Hides the two mounting screws at either end of a rack panel. Positions in mm: x outward from the seam with the next front piece, z from mid-height, y forward from the ear's front face.
- Ear: 28.3 wide, 43.65 high. The neighbouring front's crown stands at y 9.5.
- Screws at x 19.55, z ±15.9; heads with washers 12 across, 6.2 high.
- At x 17, z 0 a pad stands 2 forward. It is 1.5 thick, with two openings 7.4 x 2.8 whose outer edges are at z ±4.65. The rack post lies at y -1.5 and mustn't be touched.
- On one ear an M4 screw's end reaches y 4 at x 7.3, z 11.7.
- At x 0 stand a screw head, 5.5 across and 2.4 high, at z 10.2, and a hook, 3.2 wide and 3.65 high, from z -18.3 to -10.1.
- Out to x 12 the ear's upper and lower edges are bent back or cut away, up to 3.5 deep.
- Comes off by hand at 5 to 25 N, straight or from its outer end, and goes back on repeatedly.
- UL 94 V-0, 0 to 50 °C.
- 60,000 a year, half for each end.

Made symmetric about mid-height, the cover fits the other end when turned over, so one injection mould in ABS V-0 serves both.

The screw heads set the inside. Each gets room 14 x 12.5 mm and 6.3 mm high, notched out through the rim. The wall over the notch is down to 0.9 mm.

Two legs enter the pad and end 0.15 mm short of the post. They are about 1 mm thick, 7 mm wide and 7.8 mm long to the bead, so 2300 x 7 x 1³ / (4 x 7.8³) = 8.5 N/mm. Each bends 0.5 mm to let go, at 1.3% strain. With a 41 degree ramp and friction of 0.3 to 0.4, the pair should release at about 13 to 17 N. Seated, they stay bent 0.15 mm, which keeps the cover tight.

A 12 x 0.8 mm slot at the outer end takes a fingernail. The legs' noses narrow and the seam edge leans back 2 degrees, so the cover can tilt off. The open seam end lets one slide form both beads.

The part in CadQuery (millimetres):

```python
"""Ear cover. From the seam at x = 0 out to the end of the ear; turned over, it fits the other end.

Unlike in the brief, y runs back from the crown's front, with the ear's front face at WEB_FRONT,
and z runs up from the ear's lower edge, with mid-height at MID.
"""

from math import radians, tan
import cadquery as cq

WIDTH = 482.6
HEIGHT = 43.65
MID = HEIGHT / 2
RACK_X, RACK_Z = 465.1, 31.75
PLAY = 0.15  # on each side of a fit
BANK = 142
SEAMS = tuple(BANK * k / 2 for k in (-3, -1, 1, 3))
SHEET = 1.5
WEB_FRONT = 9.5
WEB_BACK = WEB_FRONT + SHEET
EAR_R = 3.5
PAD_H = 2
DRAFT = 1
COVER_SKIN = 1.6
RIM = 1.5
RIB = 1.3
SEAM_GAP, EDGE_R, INNER_R = 0.4, 0.7, 0.5
LAND, LAND_BACK = 2.3, 4.3  # the flat border, behind the crown
CROWN_H, CROWN_SAG, CROWN_R = 40.2, 1.4, 1
RIB_ROOT, RIB_END, RIB_L = 2.1, 3.5, 4.5  # ribs seat on the ear's flat, this far from the panel's edges
COVER_W = WIDTH / 2 - SEAMS[-1]
COVER_RIB_X = 3
ARCH_R, ARCH_X, ARCH_SLOPE = 37, 26, 45  # the crown's arched end: radius, reach from the seam, flank angle
SEAM_FACE = cq.Plane((SEAM_GAP / 2, WEB_FRONT, 0), (0, 0, 1), (1, tan(radians(2 * DRAFT)), 0))  # relieved, so that a cover can tilt off
HEAD_ROOM, HEAD_NOTCH = (14, 12.5), 11  # the notch passes through the rim
HEAD_H = 6.3  # over an ISO 7045 M6 rack screw on an ISO 7089 washer; the rim's notch is deepened to this
PRY_SLOT = (12, 0.8)  # for a nail, under a cover's outer end
LEG_ROOT, LEG_TIP, BARB, LEG_NOSE = 1.05, 0.9, 0.65, 1.2
COVER_LEG_X, COVER_LEG_Z, COVER_LEG_W = 17, 4.5, 7
BEAD_RAMP, PRELOAD = 0.75, 0.15  # a gentle ramp, which lets go; seated, the legs stay bent by the preload
BEAD = WEB_BACK - PAD_H - (PLAY + PRELOAD) * BEAD_RAMP / BARB


def across(y):
    """A workplane parallel to the panel, looking forward, with its origin at mid-height."""
    return cq.Workplane("XZ", origin=(0, y, MID))


def crown(apex, land, height):
    """The raised, curved band that runs on from the neighbouring front, with flanks at 45 degrees."""
    shoulder = apex + CROWN_SAG
    half = height / 2 - (land - shoulder)
    return (
        cq.Workplane("YZ", origin=(-BANK, 0, MID))
        .moveTo(shoulder, -half)
        .threePointArc((apex, 0), (shoulder, half))
        .lineTo(land, height / 2)
        .lineTo(land, -height / 2)
        .close()
        .extrude(2 * BANK)
        .edges("|X")
        .edges("<Y")
        .fillet(CROWN_R)
    )


def snap_leg(root, catch, ramp, tip, width):
    """A leg from y = root to tip, with its barb toward +z. Its nose narrows, so that it can leave its hole askew."""
    crest, foot = catch + ramp, root - 0.2
    lean = (catch - root) * tan(radians(DRAFT))
    low, high = -lean - LEG_ROOT - 1.5 * INNER_R, -lean + 1.5 * INNER_R
    side = [
        (foot, low), (root, low), (root, -lean - LEG_ROOT), (tip, -LEG_TIP), (tip, -0.3), (crest + 0.3, BARB),
        (crest, BARB), (catch, 0), (root, -lean), (root, high), (foot, high),
    ]
    corners = cq.selectors.BoxSelector(
        (-width, root - 0.1, -lean - LEG_ROOT - 0.1), (width, root + 0.1, -lean + 0.1)
    )
    leg = (
        cq.Workplane("YZ", origin=(-width / 2, 0, 0))
        .polyline(side)
        .close()
        .extrude(width)
        .edges("|X")
        .edges(corners)
        .fillet(INNER_R)
    )
    half = [(width / 2, foot), (width / 2 - lean, catch), (width / 2 - lean - LEG_NOSE, tip)]
    plan = (
        cq.Workplane("XY", origin=(0, 0, -width))
        .polyline(half + [(-x, y) for x, y in reversed(half)])
        .close()
        .extrude(2 * width)
    )
    return leg.intersect(plan)


def arched(band, land, inset):
    """A crown cut off at the arch that ends it on a cover."""
    radius = ARCH_R - inset
    front = -1  # clear of the crown's apex
    cone = (
        cq.Workplane("XY", origin=(ARCH_X - ARCH_R, 0, MID))
        .polyline([
            (0, land),
            (-radius, land),
            (-radius + (land - front) * tan(radians(ARCH_SLOPE)), front),
            (0, front),
        ])
        .close()
        .revolve(360, (0, 0), (0, 1))
    )
    return (
        band.intersect(cone)
        .faces("%CONE")
        .edges()
        .filter(lambda e: e.Center().y < land - 0.1 and e.Center().x > 0)
        .fillet(EDGE_R)
    )


def cover_reliefs():
    """Room for the heads of the rack screws, out through the upper and lower rim, and the slot for a nail."""
    x = RACK_X / 2 - SEAMS[-1]
    heads = (
        across(WEB_FRONT)
        .pushPoints([(x, -RACK_Z / 2), (x, RACK_Z / 2)])
        .slot2D(*HEAD_ROOM)
        .extrude(HEAD_H, taper=DRAFT)
    )
    notches = (
        across(WEB_FRONT)
        .pushPoints([(x, -HEIGHT / 2), (x, HEIGHT / 2)])
        .rect(HEAD_NOTCH, HEIGHT - RACK_Z)
        .extrude(HEAD_H, taper=DRAFT)
    )
    pry_slot = (
        across(WEB_FRONT)
        .center(COVER_W, 0)
        .rect(3 * RIM, PRY_SLOT[0])
        .extrude(PRY_SLOT[1], taper=DRAFT)
    )
    return heads.union(notches).union(pry_slot)


outline = cq.Sketch().rect(2 * COVER_W, HEIGHT).vertices().fillet(EAR_R)
cover = (
    across(WEB_FRONT)
    .placeSketch(outline)
    .extrude(WEB_FRONT - LAND, taper=DRAFT)
    .faces("<Y")
    .edges()
    .fillet(EDGE_R)
    .union(arched(crown(0, LAND, CROWN_H), LAND, 0))
)

inside = cq.Sketch().rect(2 * (COVER_W - RIM), HEIGHT - 2 * RIM).vertices().fillet(EAR_R - RIM)
pocket = (
    across(WEB_FRONT)
    .placeSketch(inside)
    .extrude(WEB_FRONT - LAND_BACK, taper=DRAFT)
    .faces("<Y")
    .edges()
    .fillet(INNER_R)
)
cover = cover.cut(pocket).cut(arched(crown(COVER_SKIN, LAND_BACK, CROWN_H - RIM), LAND_BACK, RIM))

beyond_seam = cq.Workplane(SEAM_FACE).rect(4 * HEIGHT, 4 * HEIGHT).extrude(-BANK)
cover = cover.cut(beyond_seam).cut(cover_reliefs())

# two ribs seat the open end on the ear, and the legs pull between them and the rim
ribs = (
    cq.Workplane("ZX", origin=(COVER_RIB_X, RIB_ROOT, MID))
    .rarray(HEIGHT - 2 * RIB_END - RIB_L, 1, 2, 1)
    .rect(RIB_L, RIB)
    .extrude(WEB_FRONT - RIB_ROOT, taper=DRAFT / 2)
)
leg = snap_leg(COVER_SKIN, BEAD, BEAD_RAMP, WEB_BACK - PLAY, COVER_LEG_W)
cover = (
    cover.union(ribs)
    .union(leg.translate((COVER_LEG_X, 0, MID + COVER_LEG_Z)))
    .union(leg.rotate((0, 0, 0), (0, 1, 0), 180).translate((COVER_LEG_X, 0, MID - COVER_LEG_Z)))
)

result = cover
```
